- 500 a year, for the vertical slide of a desktop mill. The part holds the lower end of the feed screw and takes all its thrust.
- Datum: the top face of the bottom plate on which it sits, and the screw's axis.
- Two 625 bearings (5 x 16 x 5 mm), lower faces at 3.5 and 16.5 mm. An 8 mm spacer lies between their inner rings.
- The bottom plate is open for 8 mm round the axis; M3 screws come up through it at 12.5 mm either side.
- A thin nut, 8 mm across flats, turns below the lower bearing.
- An inner plate lies 9.5 mm below the axis (slide lying flat) from 9.5 mm upward.
- A notch 22 mm wide in the moving roller plate comes down to 16 mm.
- Thrust both ways: 155 N running, 440 N in a jam. 1,200 rpm, dusty air.

Thrust comes both ways, so the bearings sit either side of one shoulder, 13 mm in bore and 8 mm wide. In a jam its face sees 440 N / 68 mm2 = 6 MPa. Both 16 mm seats must share an axis, which suits turning; free-cutting steel makes that quick.

The body is 18 mm across, which leaves 0.5 mm above the inner plate and fits the roller plate's notch. Its wall round the bearings is 1 mm. It ends flush with the upper bearing at 21.5 mm.

The flange is 31 mm across and 4.5 thick. That leaves 1.5 mm outside each M3 thread and gives the threads enough turns without nuts. The lower bearing lies 3.5 mm deep, so the first thin nut turns inside the housing.

A flat 8.5 mm from the axis runs the whole length. It thins the wall to 0.5 mm there, so the housing must be held by its flange, not squeezed in a vice.

The part in FreeCAD (millimetres):

```python
"""Bearing housing."""

import FreeCAD as App
import Part
from FreeCAD import Vector

M3 = 3
FLANGE_D, FLANGE_T, FLANGE_HOLE_X, FLANGE_SINK = 31, 4.5, 12.5, 4.4
HOUSING_D, HOUSING_L, HOUSING_FLAT, HOUSING_CHAMFER = 18, 21.5, 8.5, 0.2
BEARING_D = 16
BEARING_W = 5
BEARING_Y = (3.5, HOUSING_L - BEARING_W)
SHOULDER_D = 13  # between the outer rings
Z = Vector(0, 0, 1)


def half_section(*points):
    """A face of (radius, z) points, to revolve about z."""
    corners = [Vector(r, 0, z) for r, z in points]
    return Part.Face(Part.makePolygon(corners + corners[:1]))


flange, body, seat, c = FLANGE_D / 2, HOUSING_D / 2, BEARING_D / 2, HOUSING_CHAMFER
front, back = BEARING_Y[0] + BEARING_W, BEARING_Y[1]
housing = half_section((seat + c, 0), (flange - c, 0), (flange, c), (flange, FLANGE_T - c), (flange - c, FLANGE_T), (body, FLANGE_T),
                       (body, HOUSING_L - c), (body - c, HOUSING_L), (seat + c, HOUSING_L), (seat, HOUSING_L - c), (seat, back),
                       (SHOULDER_D / 2, back), (SHOULDER_D / 2, front), (seat, front), (seat, c)).revolve(Vector(0, 0, 0), Z, 360)
housing = housing.cut(Part.makeBox(FLANGE_D, 2 * FLANGE_D, HOUSING_L + 2, Vector(HOUSING_FLAT, -FLANGE_D, -1)))
for side in (-1, 1):
    base = Vector(0, side * FLANGE_HOLE_X, 0)
    housing = housing.cut(Part.makeCylinder(M3 / 2, FLANGE_T, base, Z))
    housing = housing.cut(Part.makeCone(FLANGE_SINK / 2, 0, FLANGE_SINK / 2, base, Z))

result = housing
Part.show(result)
```
